This arm carries a rear castor of an indoor serving robot, and passes load forward to a link. Measured from its pivot axis, in mm: the pivot is a rubber bush in a block 70 wide that reaches 16 above the axis, with an inner sleeve 77.5 long for an M10 bolt. The castor's plate has four M8 holes at 51.5 across × 61.5 along; its top lies 29.7 above the axis, its swivel 84 behind, and its wheel trails by 24. The link hangs on a shoulder screw with an M6 thread, 100 ahead and 10.3 below, seated 43.8 inboard of the sleeve's middle. The top of the robot's floor plate lies 30 below the axis, and is open under the castor. A neighbouring arm's plate ends 22 ahead at the castor plate's height, and its cheek passes 7.7 above the axis from 88 ahead onward. The castor bears up to 540 N, and the arm swings 3° each way. We need 3,000 a year.

The arm has to straddle the pivot block, bolt to a flat castor plate and reach a link on one side. A channel bent from one 4.76 mm S235 sheet does all three, and needs no welding.

Its cheeks stand 78 apart, so the 77.5 sleeve slips in and the pivot bolt draws them on to its ends. They are shallow beside the castor and deep at the pivot. The inner cheek runs on forward as a tongue, 20 high, between the floor plate and the neighbour's cheek.

With the wheel trailing 108 behind the axis, 540 N becomes 583 N at the link. Where the tongue leaves the channel, 84 from the link, it is 28 high. That gives 49 N m over 622 mm³, or 79 MPa, against a yield of 235.

The castor's holes are 10.5 wide, for self-clinching M8 nuts, so the castor comes off from below. The pivot and link holes are drilled after bending, so that they line up. So are the castor's four: their edges lie only 3 from the bends, which would pull them out of round and spoil the nuts' grip.

CAD program (CadQuery, mm):

```python
"""Right lever, where it stands in the robot: z = 0 is the ground, and y runs to the rear. The pivot axis lies along x at y = 88, z = 70.35, with the sleeve's middle at x = 133; inboard is toward x = 0."""

import math
import cadquery as cq

CLINCH_NUTS = {4: (5.4, 0.9, 7.9, 2), 6: (8.7, 0.9, 11, 4), 8: (10.5, 1.4, 12.7, 5.5)}  # self-clinching nuts by thread: shank and its length, body and its height
FLOOR_Z = 34
FLOOR_T = 6.35
FLOOR_TOP = FLOOR_Z + FLOOR_T
PLATE_T, PLATE_R = 4.76, 5  # the sheet's thickness, and the inner radius of its bends
ARM_X, ARM_W, ARM_END, CHEEK_Z, CHEEK_RUN = 133, 78, 214, 78, 44  # both arms are channels: their middle, inner width and far end, the cheeks' edge and its run up from the pivot
CASTOR_Y = 172
CASTOR_H = 100
CASTOR_HOLES = (51.5, 61.5)
KING_PIN_HOLE = 32
PIVOT_Y, PIVOT_RISE, PIVOT_HOLE, PIVOT_EYE = 88, 30, 10.2, 16
PIVOT_Z = FLOOR_TOP + PIVOT_RISE
SHACKLE_Y = -12
SHACKLE_Z = (87, 60)
SHACKLE_HOLE = 6.1
TONGUE_W = 20

WEB_EDGES = [ARM_X + s * (ARM_W / 2 - PLATE_R) for s in (-1, 1)]
BEND_Z = CASTOR_H - PLATE_R  # the bends' axes, where the flat cheeks begin


def web(start):
    """The arm's web with both of its bends, and the castor's holes."""
    inner, outer = WEB_EDGES
    r, top = PLATE_R + PLATE_T, CASTOR_H + PLATE_T
    k = math.sqrt(0.5)
    body = (
        cq.Workplane("XZ", origin=(0, start, 0))
        .moveTo(inner - r, BEND_Z)
        .threePointArc((inner - r * k, BEND_Z + r * k), (inner, top))
        .lineTo(outer, top)
        .threePointArc((outer + r * k, BEND_Z + r * k), (outer + r, BEND_Z))
        .lineTo(outer + PLATE_R, BEND_Z)
        .threePointArc((outer + PLATE_R * k, BEND_Z + PLATE_R * k), (outer, CASTOR_H))
        .lineTo(inner, CASTOR_H)
        .threePointArc((inner - PLATE_R * k, BEND_Z + PLATE_R * k), (inner - PLATE_R, BEND_Z))
        .close()
        .extrude(start - ARM_END)
    )
    castor = cq.Workplane("XY", origin=(ARM_X, CASTOR_Y, CASTOR_H))
    nuts = castor.rarray(*CASTOR_HOLES, 2, 2).circle(CLINCH_NUTS[8][0] / 2).extrude(PLATE_T)
    king_pin = castor.circle(KING_PIN_HOLE / 2).extrude(PLATE_T)
    return body.cut(nuts).cut(king_pin)


def cheek(x, end, inward):
    """The inner or the outer cheek, with its low side at x: shallow beside the castor and deep at the pivot; inward is the rest of its edge."""
    eye = PIVOT_Z - PIVOT_EYE
    edge = [(ARM_END, CHEEK_Z), (PIVOT_Y + CHEEK_RUN, CHEEK_Z), (PIVOT_Y + PIVOT_EYE / 2, eye), *inward]
    return (
        cq.Workplane("YZ", origin=(x, 0, 0))
        .polyline([(ARM_END, BEND_Z), *edge, (end, BEND_Z)])
        .close()
        .extrude(PLATE_T)
        .edges("|X")
        .filter(lambda e: e.Center().z < BEND_Z - 1)
        .fillet(6)
        .pushPoints([(PIVOT_Y, PIVOT_Z)])
        .circle(PIVOT_HOLE / 2)
        .cutBlind(PLATE_T)
    )


def make_lever_right():
    (inner, outer), start, eye = WEB_EDGES, PIVOT_Y - PIVOT_EYE, PIVOT_Z - PIVOT_EYE
    tip, low, high = SHACKLE_Y - TONGUE_W / 2, SHACKLE_Z[1] - TONGUE_W / 2, SHACKLE_Z[1] + TONGUE_W / 2
    outer_cheek = cheek(outer + PLATE_R, start, [(start, eye)])
    inner_cheek = (
        cheek(
            inner - PLATE_R - PLATE_T,
            start,
            [(start, low), (tip, low), (tip, high), (start - CHEEK_RUN, high), (start, CHEEK_Z)],
        )  # with the tongue
        .pushPoints([(SHACKLE_Y, SHACKLE_Z[1])])
        .circle(SHACKLE_HOLE / 2)
        .cutBlind(PLATE_T)
    )
    return web(start).union(outer_cheek).union(inner_cheek)


result = make_lever_right()
```
